Four of the motors in a small robot carry their driver board on their back. The board reads a magnet on the rear shaft, and we need the piece that holds the board at the right distance.

Take the shaft axis and the motor's rear face as datum. The motor has two M2 threads, 4 mm deep, at (11, 11) and (−11, −11). The board has matching holes; it is 1.6 mm thick and 36 mm square. The magnet sits in a cup 8 mm across that spins with the shaft, and its face is 2.8 mm above the motor. The gap from magnet to board should be 0.5 to 1 mm. Same piece on all four motors, hidden under covers. The board weighs a few grams, the motor's back gets warm, and the piece must not conduct. That makes 800 a year.

It must insulate and stay put on a warm motor, so it is PA12. Powder printing makes 800 small rings a year in a corner of larger builds, without a tool. Nobody sees them, so they stay unpainted.

Height is the size that matters. At 3.5 mm the board runs 0.7 mm above the magnet, in the middle of the allowed gap. An M2×8 screw passes 1.6 mm of board and 3.5 mm of support, and enters the motor by 2.9 mm of its 4 mm thread. The same two screws hold board and support.

The shape is a ring, 28 mm outside and 23 mm inside, well clear of the spinning 8 mm cup. The screws lie at 15.6 mm radius, outside the ring's edge, so two round ears of 3 mm radius carry them, blended into the ring.

The part in CadQuery (millimetres):

```python
"""Board support. Holds a driver's encoder over the magnet on the motor's rear shaft"""

import math
import cadquery as cq

# head: of the countersunk screw
THREADS = {
    2: dict(pitch=0.4, core=1.6, clear=2.4, head=4.5),
    2.5: dict(pitch=0.45, core=2.05, clear=2.9, head=5.6),
    3: dict(pitch=0.5, core=2.5, clear=3.4, head=6.7),
    4: dict(pitch=0.7, core=3.3, clear=4.5, head=9),
}
SUPPORT_H = 3.5
DRIVER_HOLES = [(11, 11), (-11, -11)]


def in_corner(edge):
    c = edge.Center()
    return abs(c.x - c.y) < 6 and abs(math.hypot(c.x, c.y) - 14) < 0.01


support = (
    cq.Workplane("XY")
    .circle(14)
    .extrude(SUPPORT_H)
    .pushPoints(DRIVER_HOLES)
    .circle(3)
    .extrude(SUPPORT_H)
    .edges("|Z")
    .filter(in_corner)
    .fillet(1)
    .faces(">Z")
    .workplane(origin=(0, 0, 0))
    .circle(11.5)
    .cutThruAll()
    .pushPoints(DRIVER_HOLES)
    .hole(THREADS[2]["clear"])
)

result = support
```
